This plate is one cheek of a handcuff: it covers the lock and runs on as an arm round the wrist to the bow's pivot. Datum: pivot axis, inner face z = 0, y toward the chain, x toward the bow's entry.
- Pivot rivet at the datum: 3.6 mm shank, headed in place, pulled by up to 3.6 kN.
- Rivets, 2.6 mm, at (±22.6, 67.3) and (±10.5, 81). A 2.0 mm pin turns at (−13.7, 68.7).
- Swivel head at (0, 82): 7.8 mm across, 2.2 mm long, reaching z = 1.8. Its collar starts at y = 86.5.
- Key at (17.2, 71.8): barrel to 3.5 mm; bit 1 mm thick, reaching 3.55 mm toward −y.
- A 1.3 mm pin pushes a bolt's end from x = −16 to −13 at y = 75.8.
- The bow has a groove 3 mm wide, 1 mm deep, at radius 63.3; guide it near the entry.
- Wrist room: radius 26 about (−7.8, 32.6).
- Arm bending: 18 N m. Sweat and rain.
- 100,000 a year.

Bending sets the arm. At 9.5 mm wide and 2 mm thick its modulus is about 29 mm³, so 18 N m gives some 620 MPa. That calls for C45, hardened, then nickel plated. Two millimetres also covers the swivel's head, which stays 0.2 mm below the outer face in a window of 8.8 × 2.7 mm.

The plate is pierced and blanked from coil in one thickness. The key's 1.3 mm slot is narrower than the sheet, so it is broached. It joins a 4.2 mm hole and reaches 3.9 mm from the key's axis. Its end is round, so a square-ended bit passes only up to about 3.6 mm.

The setting slot, 7.3 × 2.8 mm, starts 2.2 mm behind the bolt's end, which leaves room for the pin to drop in and push.

A peg half-sheared from the sheet guides the bow: 2.4 mm across, 0.8 mm high, with 0.3 mm of play on each side of the groove. It costs no extra piece. The pivot hole has a 90 degree countersink, 4.8 mm wide, so the rivet's head can fill it and resist prying.

The part in CadQuery (millimetres):

```python
"""Right front plate."""

from math import acos, cos, degrees, radians, sin, sqrt, tan
import cadquery as cq

PLATE_T = 2
ARM_R, ARM_W, ARM_LEAN, BOSS_R = 27, 9.5, 13.5, 6.5
THROAT_R, CASE_R = BOSS_R + 2 * ARM_R, 86.2  # the case lies between two arcs about the pivot
CASE_HALF, CASE_TAPER = 26.8, 7.5  # half width at the throat, slope of the sides
CORNER_R, ENTRY_R, SHOULDER_R, BLEND_R = 6.5, 4.3, 10, 7
EDGE_R = 0.45  # no rounder than die roll and tumbling leave it
INNER_EDGE_R = 0.3  # tumbled off the burr side, where the bow enters
RIVETS = [(-22.6, 67.3), (-10.5, 81), (10.5, 81), (22.6, 67.3)]
WINDOW_Y, WINDOW_L, WINDOW_W, WINDOW_R = 81.8, 8.8, 2.7, 0.6
SLOT, SLOT_L, SLOT_W = (-14.6, 75.8), 7.3, 2.8
POST, KEYHOLE_D, WARD_W, WARD_L, WARD_R = (17.2, 71.8), 4.2, 1.3, 3.9, 1  # takes the common handcuff key, barrel 3 to 3.5
GUIDE_R, GUIDE_D, FRONT_GUIDES = 63.3, 2.4, (16,)  # the pegs' places, in degrees from +y
GUIDE_H = 0.8  # the half-sheared peg inside, and the depth of its pit outside
RIVET_D = 2.6
PIVOT_D = 3.6
SINK_D = 4.8  # a 90 degree countersink at the pivot only: the rivet head that fills it holds when the arms are prised apart
PIN, PIN_D = (-13.7, 68.7), 2.1
CLEAR_R = 67.3


def polar(radius, angle):
    """A point at an angle from +y toward +x."""
    return cq.Vector(radius * sin(radians(angle)), radius * cos(radians(angle)), 0)


def on_side(sign, radius, centre=cq.Vector(0, 0, 0)):
    """The upper point where a side of the case (-1 left, 1 right) meets a circle."""
    low, high = (CASE_HALF - (y - THROAT_R) * tan(radians(CASE_TAPER)) for y in (0, CASE_R))
    foot = cq.Vector(sign * low, 0, 0)
    up = (cq.Vector(sign * high, CASE_R + 1, 0) - foot).normalized()
    to_centre = centre - foot
    return foot + up * (to_centre.dot(up) + sqrt(radius**2 - to_centre.cross(up).Length ** 2))


def cheek_outline():
    """Lock case, arm and pivot boss."""
    reach, outer_r = BOSS_R + ARM_R, ARM_R + ARM_W
    centre = polar(reach, -ARM_LEAN)
    top_right = on_side(1, CASE_R)
    shoulder = on_side(-1, outer_r, centre)
    # where the outside of the arm runs into the boss
    crotch = degrees(acos((reach**2 + BOSS_R**2 - outer_r**2) / (2 * reach * BOSS_R)))
    outline = (
        cq.Workplane("XY")
        .moveTo(top_right.x, top_right.y)
        .threePointArc((0, CASE_R), on_side(-1, CASE_R))
        .lineTo(shoulder.x, shoulder.y)
        .threePointArc(centre + polar(outer_r, -90 - ARM_LEAN), polar(BOSS_R, -ARM_LEAN - crotch))
        .threePointArc(polar(BOSS_R, 110), polar(BOSS_R, -ARM_LEAN))
        .threePointArc(centre + polar(ARM_R, -90 - ARM_LEAN), polar(THROAT_R, -ARM_LEAN))
        .threePointArc(polar(THROAT_R, 0), on_side(1, THROAT_R))
        .close()
    )
    cheek = cq.Sketch().face(outline.val())
    for radius, x, y in [
        (CORNER_R, -CASE_HALF, CASE_R),
        (CORNER_R, CASE_HALF, CASE_R),
        (ENTRY_R, CASE_HALF, THROAT_R),
        (SHOULDER_R, -CASE_HALF, CLEAR_R),
        (BLEND_R, -BOSS_R, -BOSS_R),
    ]:
        cheek = cheek.reset().vertices(cq.selectors.NearestToPointSelector((x, y, 0))).fillet(radius)
    return cheek.reset()


def keyhole():
    """Round hole with a ward slot below it, the corners between them rounded."""
    r, half = KEYHOLE_D / 2, WARD_W / 2
    blend_x = half + WARD_R
    blend_y = -sqrt((r + WARD_R) ** 2 - blend_x**2)
    x, y = (c * r / (r + WARD_R) for c in (blend_x, blend_y))
    return (
        cq.Workplane("XY", origin=(*POST, 0))
        .moveTo(-half, half - WARD_L)
        .threePointArc((0, -WARD_L), (half, half - WARD_L))
        .lineTo(half, blend_y)
        .tangentArcPoint((x, y), relative=False)
        .threePointArc((0, r), (-x, y))
        .tangentArcPoint((-half, blend_y), relative=False)
        .close()
        .extrude(PLATE_T)
    )


guides = [polar(GUIDE_R, angle) for angle in FRONT_GUIDES]

plate = (
    cq.Workplane("XY")
    .placeSketch(cheek_outline())
    .extrude(PLATE_T)
    .faces(">Z")
    .edges()
    .fillet(EDGE_R)
    .faces("<Z")
    .edges()
    .fillet(INNER_EDGE_R)
)

plate = (
    plate.faces(">Z")
    .workplane(origin=(0, 0, 0))
    .cskHole(PIVOT_D, SINK_D, 90)
)

window = (
    cq.Workplane("XY", origin=(0, WINDOW_Y, 0))
    .rect(WINDOW_L, WINDOW_W)
    .extrude(PLATE_T)
    .edges("|Z")
    .fillet(WINDOW_R)
)
rivets = cq.Workplane("XY").pushPoints(RIVETS).circle(RIVET_D / 2).extrude(PLATE_T)
pin = cq.Workplane("XY").pushPoints([PIN]).circle(PIN_D / 2).extrude(PLATE_T)
slot = cq.Workplane("XY").pushPoints([SLOT]).slot2D(SLOT_L, SLOT_W).extrude(PLATE_T)
plate = plate.cut(rivets).cut(pin).cut(window).cut(keyhole()).cut(slot)

pegs = cq.Workplane("XY").pushPoints(guides).circle(GUIDE_D / 2).extrude(-GUIDE_H)
pits = (
    cq.Workplane("XY", origin=(0, 0, PLATE_T))
    .pushPoints(guides)
    .circle(GUIDE_D / 2)
    .extrude(-GUIDE_H)
)

result = plate.union(pegs).cut(pits)
```
